The first gear of a small toy gearbox sits on a plain 2 mm steel motor shaft, whose tip has a 0.2 mm chamfer. It drives a 22-tooth wheel of module 0.5, 20 degree pressure angle and profile shift −0.3, whose axis is 8 mm away. From the shaft's tip, the wheel's 2 mm wide teeth lie between 0.2 and 2.2 mm, and the motor's nose begins at 2.7 mm. The case's wall round the nose begins at 2.6 mm, and its hole is 6.1 mm across. A steel pin in line with the shaft ends 0.2 mm beyond the tip. The motor turns 9,500 rpm free and gives 1 mN m in walking, 2.9 mN m stalled. The gears are greased and enclosed, and 20,000 sets are built a year.

The 8 mm centre distance fixes the count: 2 × 8 / 0.5 − 22 = 10 teeth. So few would be undercut at the root. A profile shift of +0.3 reduces that and balances the wheel's −0.3, so the centres stay put.

At stall the teeth carry 2.9 / 2.5 = 1.2 N, a light load for acetal, which also runs quietly against a plastic wheel. The pinion is 2.4 mm long. It covers the wheel's teeth with 0.2 mm to spare at each end and stops 0.3 mm short of the motor's nose. The case's wall is nearer: its hole is narrower than the pinion's 6.3 mm over the teeth, which clear it by 0.2 mm.

A 1.95 mm bore presses onto the 2 mm shaft, with no key or flat. Its grip at stall is still to be tested. The end toward the motor has a conical dimple, 3.5 mm across and 0.5 mm deep. It guides the shaft only to within 0.6 mm of the centre, where the tip still lands on the dimple's flat floor. The chamfered tip is 1.6 mm across and enters the bore only within (1.95 − 1.6) / 2 = 0.17 mm, so the press's jig must centre the two that closely. The dimple also keeps the moulding gate's stub below the face. The teeth are sunk in one mould half, so no parting line crosses them.

The model, in CadQuery:

```python
"""Motor pinion. The dimple takes the gate's pip and roughly centres the shaft; a jig must lead it into the bore."""

import math
import cadquery as cq

PRESSURE_ANGLE = 20
FINE = 0.5
PINION_TEETH = 10
FINE_SHIFT = 0.3
FINE_BACKLASH = 0.04
GEAR_GRIP = 1.95
GATE_SUNK = 0.5
PINION_LONG, PINION_DIMPLE = 2.4, 3.5


def gear(teeth, module, shift, backlash):
    """Involute teeth; one is centred on x."""
    angle = math.radians(PRESSURE_ANGLE)
    pitch = module * teeth / 2
    base = pitch * math.cos(angle)
    outer = pitch + module * (1 + shift)
    inner = pitch - module * (1.25 - shift)
    middle = (base + outer) / 2

    def involute(a):
        return math.tan(a) - a

    def flank(radius, tooth, side):
        half = (module * (math.pi / 2 + 2 * shift * math.tan(angle)) - backlash) / (2 * pitch) + involute(angle) - involute(math.acos(base / max(radius, base)))
        turn = 2 * math.pi * tooth / teeth + side * half
        return radius * math.cos(turn), radius * math.sin(turn)

    section = cq.Workplane("XY").moveTo(*flank(inner, 0, -1))
    for k in range(teeth):
        if k > 0:
            section = section.lineTo(*flank(inner, k, -1))
        section = (
            section.lineTo(*flank(base, k, -1))
            .threePointArc(flank(middle, k, -1), flank(outer, k, -1))
            .lineTo(*flank(outer, k, 1))
            .threePointArc(flank(middle, k, 1), flank(base, k, 1))
            .lineTo(*flank(inner, k, 1))
        )
    return section.close()


dimple = cq.Solid.makeCone(
    (PINION_DIMPLE - GATE_SUNK) / 2,
    PINION_DIMPLE / 2,
    GATE_SUNK,
    pnt=cq.Vector(0, 0, PINION_LONG - GATE_SUNK),
)

pinion = (
    gear(PINION_TEETH, FINE, FINE_SHIFT, FINE_BACKLASH)
    .extrude(PINION_LONG)
    .cut(cq.Workplane("XY").circle(GEAR_GRIP / 2).extrude(PINION_LONG))
    .cut(cq.Workplane(obj=dimple))
)

result = pinion
```
